The lower end of a vertical ball screw needs a steady. The screw hangs from a fixed bearing at its top, so here it must be held sideways yet stay free to grow in length. Side load is under 100 N.

The screw's axis runs 32 mm in front of a back plate. Two upright bars stand on that plate, 60 mm left and right of the axis. Each has two M5 threads in its lower end, 8 and 28 mm from the back plate. The bearing is a 6000, pressed on the screw's end: 10 x 26 x 8 mm, its upper face level with the bars' ends.

A slide passes 64 mm in front of the back plate. Workpieces pass underneath, so nothing may hang more than 12 mm below the bars. Silicone dust and solvent are about. One per machine, 60 a year.

Two limits shape this part: 64 mm of depth and 12 mm of height. A milled plate of 6061, 140 x 62 x 10, fits both. It stays 1 mm clear of the back plate and 1 mm clear of the slide.

Four M5 screws go up into the bars. Their heads are sunk 5.5 mm into the underside, so none stands lower than the plate.

The bearing's outer ring has to slide when the screw warms. The bore is therefore 26.02 mm, a loose fit, and goes straight through without a shoulder. A 0.5 mm lead-in at the top helps the ring in. The 8 mm bearing lies within the 10 mm of plate, 2 mm above its lower face.

The load is small, so aluminium is enough. Anodising protects it, with the bore masked to keep its size.

CAD program (CadQuery, mm):

```python
"""Screw foot. Its origin is on the screw's axis at the plate's underside, 10 mm below the bars' ends; +Y points to the back plate."""

import cadquery as cq

CLEAR = {3: 3.4, 4: 4.5, 5: 5.5, 6: 6.6, 8: 9, 10: 11}
COUNTERBORE, SINK = {4: 8.5, 5: 9.5, 6: 11, 8: 14}, {4: 4.5, 5: 5.5, 6: 6.5}


def both(v):
    return -v, v


def grid(xs, ys):
    return [(x, y) for x in xs for y in ys]


BEARINGS = {"6000": (10, 26, 8, 15.1), "7001": (12, 28, 8, 17.1), "6002": (15, 32, 9, 20.4), "6003": (17, 35, 10, 22.8)}
FLOATING_BORES = {name: round(sizes[1] + 0.02, 2) for name, sizes in BEARINGS.items()}  # G7
RISER_X = 60
RISER_W = 20
END_T = 10
SCREW_OFF = 32  # ball screw's axis off the back plate
RISER_END_ZS = (8, 28)
END_SCREWS_Z = grid(both(RISER_X), [SCREW_OFF - z for z in RISER_END_ZS])

end_plate = (
    cq.Workplane("XY")
    .box(2 * RISER_X + RISER_W, 2 * (SCREW_OFF - 1), END_T, centered=(True, True, False))
    .edges("|Z")
    .fillet(3)
    .faces(">Z")
    .workplane(origin=(0, 0, 0))
    .pushPoints(END_SCREWS_Z)
    .hole(CLEAR[5])
)

counterbores = cq.Workplane("XY").pushPoints(END_SCREWS_Z).circle(COUNTERBORE[5] / 2).extrude(SINK[5])

# A bore that fits, with its lead-in.
result = (
    end_plate.cut(counterbores)
    .faces(">Z")
    .workplane(origin=(0, 0, 0))
    .hole(FLOATING_BORES["6000"])
    .faces(">Z")
    .edges(cq.selectors.RadiusNthSelector(-1))
    .chamfer(0.5)
)
```
